- Job: lets a diver read a display inside a dry underwater enclosure, and keeps the water out.
- Datum: the flat frame face on which the pane rests, centred on the display.
- The frame's opening is 76 × 42 mm. The display's visible area behind it is 72 × 40 mm.
- Above the frame, the cover has a pocket of 98 × 58 mm with 9 mm corner radii, 7 mm deep.
- From there an opening of 88.6 × 48.6 mm, corner radius 3.3 mm, leads through the last 3 mm to the cover's top, which should stay flush.
- Load: 0.5 MPa from outside at 50 m depth, pressing the pane on the frame.
- Environment: salt water and sun.
- Needed: 12 a year.

The pane must be clear, watertight and flush, so I mill it from cast acrylic and anneal it afterwards to relieve the machined edges.

It has two steps. A flange of 97.8 × 57.8 mm and 7 mm thick fills the pocket with 0.1 mm play all round. A boss of 88 × 48 mm rises another 3 mm through the cover's opening, with a 0.3 mm gap. Dirt has no ledge to collect on, and the step keeps the pane from falling outward.

The full 10 mm spans the frame's opening. Bending stress at depth is about 0.57 × 0.5 × 42² / 10² = 5 MPa, low enough for acrylic under long load.

The seal is an O-ring of 2 mm cord in a groove round the flange's edge, 2.7 mm wide and centred 3.5 mm above the frame. It seals against the pocket's wall, so sealing doesn't depend on how hard the frame is screwed up.

The model, in build123d:

```python
"""Window. Cast sheet, annealed after milling. Its boss shows in the cover; its flange carries the O-ring."""

from build123d import *

GROOVE = {2: (2.7, 1.55), 2.5: (3.3, 1.95), 3: (4, 2.35)}  # O-ring cord: width of its groove, and depth from the wall it seals against
SEAL_PLAY = 0.1  # between flange and pocket, on each side
WINDOW = (88, 48)
WINDOW_R = 3
WINDOW_T = 10
WINDOW_BOSS_H = 3
WINDOW_SEAT = (98, 58)
WINDOW_SEAT_R = 9
WINDOW_GROOVE_Z = 3.5


def rounded(size, radius, grow=0, at=(0, 0)):
    """A rectangle with round corners, grown by so much all round."""
    with BuildSketch() as shape:
        with Locations(at):
            RectangleRounded(size[0] + 2 * grow, size[1] + 2 * grow, radius + grow)
    return shape.sketch


def window_seat(grow=0, y=0):
    return rounded(WINDOW_SEAT, WINDOW_SEAT_R, grow, (0, y))


def window_boss(grow=0, y=0):
    return rounded(WINDOW, WINDOW_R, grow, (0, y))


width, depth = GROOVE[2]
with BuildPart() as window:
    extrude(window_seat(-SEAL_PLAY), WINDOW_T - WINDOW_BOSS_H)
    with BuildSketch(Plane.XY.offset(WINDOW_GROOVE_Z)):
        add(window_seat())
        add(window_seat(-depth), mode=Mode.SUBTRACT)
    extrude(amount=width / 2, both=True, mode=Mode.SUBTRACT)
    extrude(window_boss(), WINDOW_T)

result = window.part
```
